The visible outer half of a toy puppy's left fore leg, which swings 12° each way at the shoulder.

Coordinates are (rearward, up); depth is outward from the toy's middle.
- Shoulder axis: (−19, 29). The seam with the inner half passes it at depth 21 and leans outward by 10° on its way down.
- The inner half brings a 4.4 mm spigot on the shoulder axis, ending at depth 22.5; a 2 mm dowel, 2 high, at (−20.8, 23.8); and a 2.2 mm screw at (−24.3, 15) that reaches 6.4 past the seam.
- The paw takes a round leg end about 21 mm across near height 7. Its halves can clamp 2 mm of material on a 2.2 mm screw at (−35, 4.8), depth 29; the paw points 19° outward.
- A child may pull the paw with 90 N.
- 100,000 a year; no screw may show from outside.

All fasteners come from the inner side, so this half needs only blind holes: a pilot for the screw, a socket for the dowel and a 4.5 mm bore for the spigot. The bore lies in a rounded 8 mm knob, which makes the shoulder look like a joint.

The shell is ABS with walls of 1.5 to 1.9 mm, widening downward past a raised ring to the paw. Over a plain hollow the ring would be about 3 mm thick and might sink in view, so the hollow widens by 1 mm behind it. That leaves 2 mm in the ring, and at least 1.2 mm at its edges. Although the seam leans, holes and tab all lie along the toy's width, so that the mould can open straight. The ring is level outward for the same reason: if it rose by 8°, its upper flank would be undercut near the seam by up to 0.3 mm. The designers of the inner half and of the paw's seat are asked to set RING_SPLAY from 8 to 0 as well, and the inner half needs the same wider hollow.

The paw hangs on a 2 mm tab moulded to this half alone, so the two leg halves can't disagree about its place. A slot of 3.3 × 2.5 mm lets the 2.2 mm screw through, and the paw's halves clamp the tab. Beside the slot about 15 mm² remains: 90 N gives 6 MPa. The narrow bar under the slot also bends, and is the spot to watch in the pull test. It is 1.85 mm high and 2 mm thick over a gap of 3.3 mm. With its ends held rigidly, 90 × 3.3 / 8 = 37 N·mm on 1.14 mm³ gives 33 MPa, and ABS yields at about 40. With 1.45 mm under the slot it would be 53 MPa, a third over.

The bar's ends need a firm hold. A strip of 1.3 mm before the slot would give way: if it let that end turn freely, 3 × 90 × 3.3 / 16 = 56 N·mm would put 49 MPa on the bar. The strip is therefore 3.5 mm wide, and its root reaches to the leg's front edge. Half the pull, 45 N, passes 3.4 mm from the strip's middle: 45 × 3.4 − 37 = 116 N·mm on 4.08 mm³ gives 28 MPa, or 35 with the direct pull. The strip behind the slot is wider still.

The tab grows only where the paw is hollow. It clears the paw's floor by about 0.15 mm, the top of the slot in the leg's seat by 0.3 mm and the boss of the paw's dowel by 0.6 mm.

CAD program (FreeCAD, mm):

```python
"""Left outer leg. The outer (LEFT) or inner (RIGHT) half of a fore leg; the inner one carries the journal, and a spigot into the outer one."""

import math
import FreeCAD as App
import Part
from FreeCAD import Vector

RIB_DRAFT = 0.6
FIT = 0.1
RUN = 0.2
PILOT_D = 1.7
BOSS_D = 4.4
SHORT = 6.5
DOWEL_D, DOWEL_H, DOWEL_BOSS_D = 2, 2, 4
ARMPIT_FLOOR = 17
SHOULDER, KNOB_R, KNOB_END = (-19, -21, 29), 4.1, 25
LEG_LEAN, LEG_SPLAY, RING_LEAN, RING_SPLAY = 19, 10, 30, 0  # the ring is level outward, so that the mould opens straight
LEG = [(0, 3), (3.1, 3), (4.2, 6.8), (4.9, 7.5), (9.3, 8.6), (9.7, 10), (11.6, 10.3), (12.1, 9.3), (14, 9.65), (14.1, 9.4), (30, 11.1)]
LEG_HOLLOW, LEG_WALL = [(5, 1), (6.6, 6.1), (10, 7), (10.7, 8.2), (11.1, 8.3), (11.9, 7.5), (13, 7.8), (30, 9.6)], 1.5  # wider behind the ring, against sink marks
CUFF, CUFF_STEP = [(-45, 21.5), (-22, 12), (-19, 15.5), (-5, 9), (-5, -5), (-45, -5)], 0.35
LEG_SCREW, LEG_DOWEL, LEG_END_Z, LEG_END_SLOPE = (-24.3, 15), (-20.8, 23.8), 6.8, 13
ANKLE, TOE_OUT = (-26, -26), 19
PAW_SCREW = (-9.5, 4.8)
TONGUE_T = 2  # what the paw's halves can clamp
ANKLE_TAB, ANKLE_SLOT = [(-4.8, 3.2), (-4.8, -2.3), (-4, -3.1), (3.4, -3.1), (5.4, -2.3)], [(-1.3, -1.25), (2, -1.25), (2, 1.25), (-1.3, 1.25)]  # the bar under the slot takes the pull on the paw, and the strips beside it hold its ends
ANKLE_ROOT = [(-1.5, 7.6), (-9.6, 9.5), (-10.1, 8.5)]  # the last point keeps the tab below the paw's seat

PIVOT_AT = (SHOULDER[0], SHOULDER[2])
FAR = 60  # beyond any shell


def slope(angle):
    return math.tan(math.radians(angle))


def frame(at, x_dir, z_dir):
    """A placement with its origin, X and Z as given."""
    return App.Placement(Vector(*at), App.Rotation(x_dir, z_dir.cross(x_dir), z_dir, "ZXY"))


def polygon(points):
    return Part.Face(Part.makePolygon(points + points[:1]))


def post(at, d, start, end, draft=RIB_DRAFT):
    """A round post along -Y at (x, z), d across at its start; it widens toward its end by the draft."""
    length = abs(end - start)
    if draft:
        piece = Part.makeCone(d / 2, d / 2 + length * slope(draft), length)
    else:
        piece = Part.makeCylinder(d / 2, length)
    piece.Placement = frame((at[0], -start, at[1]), Vector(0.3, 0, 1), Vector(0, -math.copysign(1, end - start), 0))
    return piece


def pilot(at, mouth, bottom):
    """The cored hole of a thread-forming screw."""
    return post(at, PILOT_D - abs(mouth - bottom) * slope(RIB_DRAFT), bottom, mouth)


def down(lean, splay):
    return Vector(-slope(lean), -slope(splay), -1).normalize()


def leg_body(rows, grow=0.0):
    """The left fore leg through its round sections, which lean further than the leg itself."""
    across = down(RING_LEAN, RING_SPLAY)
    seam = Vector(0, 1, 0) - across * across.y
    sections = []
    for s, r in rows:
        section = Part.Wire([Part.makeCircle(r + grow)])
        section.Placement = frame(Vector(*SHOULDER) + down(LEG_LEAN, LEG_SPLAY) * s, seam, across)
        sections.append(section)
    return Part.makeLoft(sections, True, True)


def depth_at(at):
    """How far from the middle the plane between the leg's halves lies at (x, z)."""
    return -SHOULDER[1] + (SHOULDER[2] - at[1]) * slope(LEG_SPLAY)


def ankle_tab():
    """The tab under a leg. The paw's screw passes through its slot and clamps it."""
    u, v = PAW_SCREW
    turn = math.radians(TOE_OUT)
    # the left paw's middle plane: X toward the heel, Y up, Z outward
    plane = frame((*ANKLE, 0), Vector(math.cos(turn), math.sin(turn), 0), Vector(math.sin(turn), -math.cos(turn), 0))
    along = Vector(0, -1 / math.cos(turn), 0)
    outline = [(u + a, v + b) for a, b in ANKLE_TAB] + ANKLE_ROOT
    tab = polygon([plane.multVec(Vector(a, b, 0)) for a, b in outline]).extrude(along * TONGUE_T)
    slot = polygon([plane.multVec(Vector(u + a, v + b, 0)) + along * -1 for a, b in ANKLE_SLOT]).extrude(along * (TONGUE_T + 2))
    return tab.cut(slot)


def above_leg_end(lift=0.0):
    """All above the fore leg's slanted lower end."""
    middle = depth_at((ANKLE[0], LEG_END_Z))
    start, end = middle - 6, middle + FAR / 3
    rise = (end - start) * slope(RIB_DRAFT)
    profile = [(lift, start), (FAR, start), (FAR, end), (lift + rise, end)]
    piece = polygon([Vector(-FAR / 2, y, z) for y, z in profile]).extrude(Vector(FAR, 0, 0))
    turn = math.radians(-LEG_END_SLOPE)
    piece.Placement = frame((ANKLE[0], 0, LEG_END_Z), Vector(math.cos(turn), 0, math.sin(turn)), Vector(0, -1, 0))
    return piece


middle, pin = depth_at(LEG_SCREW), depth_at(LEG_DOWEL)
spigot_end = -SHOULDER[1] + 1.5

knob = post(PIVOT_AT, 2 * KNOB_R - RUN, KNOB_END, -SHOULDER[1] - 2, 1)
knob = knob.makeFillet(KNOB_R - 1, [min(knob.Edges, key=lambda e: e.CenterOfMass.y)])

room = leg_body(LEG_HOLLOW).common(above_leg_end(LEG_WALL))
room = room.cut(post(LEG_SCREW, BOSS_D, middle - 2, FAR))
room = room.cut(post(LEG_DOWEL, DOWEL_BOSS_D + 1, pin - 1, pin + FAR / 3))

cuff = polygon([Vector(x, 0, z) for x, z in CUFF]).extrude(Vector(0, -FAR, 0))
cuff = leg_body(LEG[-2:], CUFF_STEP).common(cuff)

# where the left fore leg's halves meet; its normal points outward
inner = Part.makeBox(2 * FAR, 2 * FAR, FAR, Vector(-FAR, -FAR, -FAR))
inner.Placement = frame(SHOULDER, Vector(1, 0, 0), Vector(0, -1, slope(LEG_SPLAY)))

half = leg_body(LEG).fuse(knob).fuse(cuff)
half = half.cut(inner).common(above_leg_end()).cut(room)
half = half.fuse(ankle_tab()).removeSplitter()
half = half.cut(pilot(LEG_SCREW, middle - 1, middle + SHORT + 0.5))
half = half.cut(post(LEG_DOWEL, DOWEL_D + FIT, pin - 0.5, pin + DOWEL_H + 2 * FIT, 0))
half = half.cut(post(PIVOT_AT, BOSS_D + FIT, spigot_end + 0.6, ARMPIT_FLOOR))

result = half
Part.show(result)
```
